- The thumb presses this button 5 mm down to eject a pipette's tips. Design load: 45 N, about 5 mm ahead of the rod's axis.
- Datum: the rod's vertical axis, at the upper end of its return spring.
- Rod: 3 mm, its end 8.5 mm above the datum, with M3 x 0.5 thread on the last 6.5 mm.
- Spring: 4.3 mm outside, round the rod, pushing up at the datum.
- Pocket in the handle, open to the front and, as the handle slopes back there, to the top: floor 2.5 mm above the datum, cut 18 mm high, 22.4 mm wide at the back, with 5 mm corners. Its back wall is 4.7 mm behind the rod's axis.
- Slot in that floor: 17.5 mm wide, starting 2.85 mm ahead of the rod's axis with 3.65 mm corners and running back past the wall.
- The pocket's floor must end the stroke.
- Wiped with 70% ethanol; 5 to 50 °C; 3,000 a year.

A wide cap for the thumb sits on a narrower stem that reaches down through the slot to the rod. Both are one ABS moulding.

- **Stroke:** the cap's underside lies 7.5 mm above the datum, 5 mm over the pocket's floor, and lands there.
- **Cap:** 21.8 mm wide, with 0.3 mm of play at the sides and back. Its top is hollowed to a 15.3 mm radius and rises toward the back, so the thumb has a slope to push against.
- **Rod's hole:** 5.5 mm of thread is engaged and sees 45 / (π x 3 x 5.5) = 0.9 MPa. The thumb also tips the button with 45 x 5 = 225 N mm. Below the thread a plain 3.05 mm sleeve therefore bears on the unthreaded rod.
- **Coring:** hollows from below leave a 2 mm skin under the thumb, where a solid cap would sink as it cools. The skin thins to 1.4 mm at the front edge of the rod's hole. The cap's sides, which land on the floor, stay 3.7 mm thick and may still sink a little. The stem keeps a flat ring round the rod for the spring.

The part in CadQuery (millimetres):

```python
"""Ejector button.

Z counts from the brief's datum, but Y = 0 lies 12.5 mm behind the rod's axis; the front is toward -Y.
POCKET_Z and BUTTON_Z are heights above the underside of the handle.
"""

import cadquery as cq

DRAFT = 0.6
EJECT = 5
ROD_D = 3
ROD_Y = -12.5
ROD_PITCH = 0.5
ROD_IN_BUTTON = 8.5
ROD_SLEEVE = 3
POCKET_Z, POCKET_W, POCKET_Y = 89.5, 22.4, -7.8
BUTTON_Z, BUTTON_FRONT, STEM_W, STEM_T = 87, -22.5, 17, 7
STEM_H = POCKET_Z + EJECT - BUTTON_Z


def level(z, x=0, y=0, way=1):
    """A workplane that looks up or down."""
    return cq.Workplane(cq.Plane((x, y, z), (1, 0, 0), (0, 0, way)))


def post(plane, d, length):
    """A round boss or hole."""
    return plane.circle(d / 2).extrude(length)


def pad(plane, w, h, length, r, taper=DRAFT):
    """An oblong boss or pocket that narrows away from the plane."""
    outline = cq.Sketch().rect(w, h).vertices().fillet(r)
    return plane.placeSketch(outline).extrude(length, taper=taper)


def saddle(drop=0):
    """The hollow for the thumb in the ejector button."""
    return (
        cq.Workplane("YZ", origin=(-POCKET_W, 0, 0))
        .center(BUTTON_FRONT + 1.5, STEM_H + 19.5)
        .circle(15.3 + drop)
        .extrude(2 * POCKET_W)
    )


tapped = True

back, cap = POCKET_Y - 0.3, STEM_H
p = pad(level(cap, y=(back + BUTTON_FRONT) / 2), POCKET_W - 0.6, back - BUTTON_FRONT, 12, 4.7, taper=1)
p = p.cut(saddle())
p = p.faces("%CYLINDER").edges().fillet(0.7)
p = p.union(pad(level(cap, y=back - STEM_T / 2, way=-1), STEM_W, STEM_T, cap, 3.4))
p = p.cut(post(level(0, y=ROD_Y), ROD_D - ROD_PITCH, ROD_IN_BUTTON + 3.5))
p = p.cut(post(level(0, y=ROD_Y), ROD_D + 0.05, ROD_SLEEVE))  # bears on the plain rod below the thread
if tapped:
    p = p.cut(post(level(0, y=ROD_Y), ROD_D, ROD_IN_BUTTON + 1))

# cored from below
core = pad(level(cap, y=BUTTON_FRONT + 4.4), STEM_W, 4.8, 6, 2.3)
for side in (-1, 1):
    core = core.union(pad(level(0, side * 5, back - STEM_T / 2), 4.4, 4.4, 18, 2))
p = p.cut(core.cut(saddle(2)))

result = p
```
